Two motor sockets must stand firmly beside a drone's electronics deck while plugs are pushed in and pulled out by hand. Taking the underside of the deck's tongue as datum, the tongue is 16 mm wide and 3 mm thick, and an M3 screw comes down through its middle; the sockets, 13 × 6 mm and 10 mm long, stand 16.5 mm to either side with their mouths 16 mm up. Each has three 3 mm leads side by side from below, soldered on for good, so the part has to come off the deck together with them. The hull is dry inside; 24 a year.

One screw has to hold both sockets and let them go with their leads attached. So the part hangs under the tongue as a U: a 7 mm bar with an M3 insert in the middle, and a tower on each side. The 16.6 mm gap between the towers fits over the tongue and stops the part from turning on its single screw.

Each socket drops into a pocket 7 mm deep, with 0.2 mm all round for glue, and rests on a ledge that takes the push of the plug. It stands 3 mm proud of the tower. A slot of 11.2 × 4 mm below it passes the three leads.

Sintered PA12 makes the pockets and 1.5 mm walls without tooling. The surface is left bare, so that the epoxy keys into it.

The model, in FreeCAD:

```python
"""Socket carrier. Holds two phase sockets, and comes off with the speed controller's leads; z = 0 bears under the deck's tongue."""

import FreeCAD as App
import Part
from FreeCAD import Vector

M3_INSERT_D = 4
M3_INSERT_HOLE = 7
PRINT_PLAY = 0.6                                # across the gap that fits over the tongue
GLUE_LINE = 0.2
LEAD_D = 3
LEAD_PITCH = 3.1
DECK_Z = 186
DECK_T = 3
PHASE_X, PHASE_Y, PHASE_BODY, PHASE_CORNER = 16.5, 38, (13, 6), 2.4   # MR30 sockets
PHASE_RISE = 13
PHASE_H = 10
PHASE_SEAT = 7
CARRIER_WALL, DECK_TONGUE_W = 1.5, 16
DECK_TOP = DECK_Z + DECK_T
PHASE_TOP = DECK_TOP + PHASE_RISE


def rounded_box(length, width, height, radius, x, z):
    """Box with round upright edges, centred on (x, 0), standing on z."""
    box = Part.makeBox(length, width, height, Vector(x - length / 2, -width / 2, z))
    upright = [e for e in box.Edges if e.BoundBox.ZLength > height / 2]
    return box.makeFillet(radius, upright)


def slot(pitch, width, height, x, z):
    """Upright slot along x, with pitch between the centres of its ends."""
    a, r = pitch / 2, width / 2
    outline = Part.Wire([
        Part.LineSegment(Vector(x - a, -r, z), Vector(x + a, -r, z)).toShape(),
        Part.Arc(Vector(x + a, -r, z), Vector(x + a + r, 0, z), Vector(x + a, r, z)).toShape(),
        Part.LineSegment(Vector(x + a, r, z), Vector(x - a, r, z)).toShape(),
        Part.Arc(Vector(x - a, r, z), Vector(x - a - r, 0, z), Vector(x - a, -r, z)).toShape(),
    ])
    return Part.Face(outline).extrude(Vector(0, 0, height))


seat, wall = PHASE_TOP - PHASE_H - DECK_Z, CARRIER_WALL + GLUE_LINE
top = seat + PHASE_SEAT

carrier = rounded_box(2 * (PHASE_X + wall) + PHASE_BODY[0], PHASE_BODY[1] + 2 * wall,
                      M3_INSERT_HOLE + top, PHASE_CORNER + wall, 0, -M3_INSERT_HOLE)
gap = DECK_TONGUE_W + PRINT_PLAY
carrier = carrier.cut(Part.makeBox(gap, PHASE_Y, PHASE_Y, Vector(-gap / 2, -PHASE_Y / 2, 0)))

for x in (-PHASE_X, PHASE_X):
    length, width = (side + 2 * GLUE_LINE for side in PHASE_BODY)
    carrier = carrier.cut(rounded_box(length, width, PHASE_SEAT, PHASE_CORNER + GLUE_LINE, x, seat))

rims = [e for face in carrier.Faces if face.CenterOfMass.z > top - 0.01
        for wire in face.Wires if not wire.isSame(face.OuterWire)
        for e in wire.Edges]
carrier = carrier.makeChamfer(0.3, rims)

for x in (-PHASE_X, PHASE_X):
    carrier = carrier.cut(slot(2 * LEAD_PITCH + 1, LEAD_D + 1, 2 * PHASE_Y, x, -PHASE_Y))
carrier = carrier.cut(Part.makeCylinder(M3_INSERT_D / 2, 2 * PHASE_Y, Vector(0, 0, -PHASE_Y)))

result = carrier.removeSplitter()
Part.show(result)
```
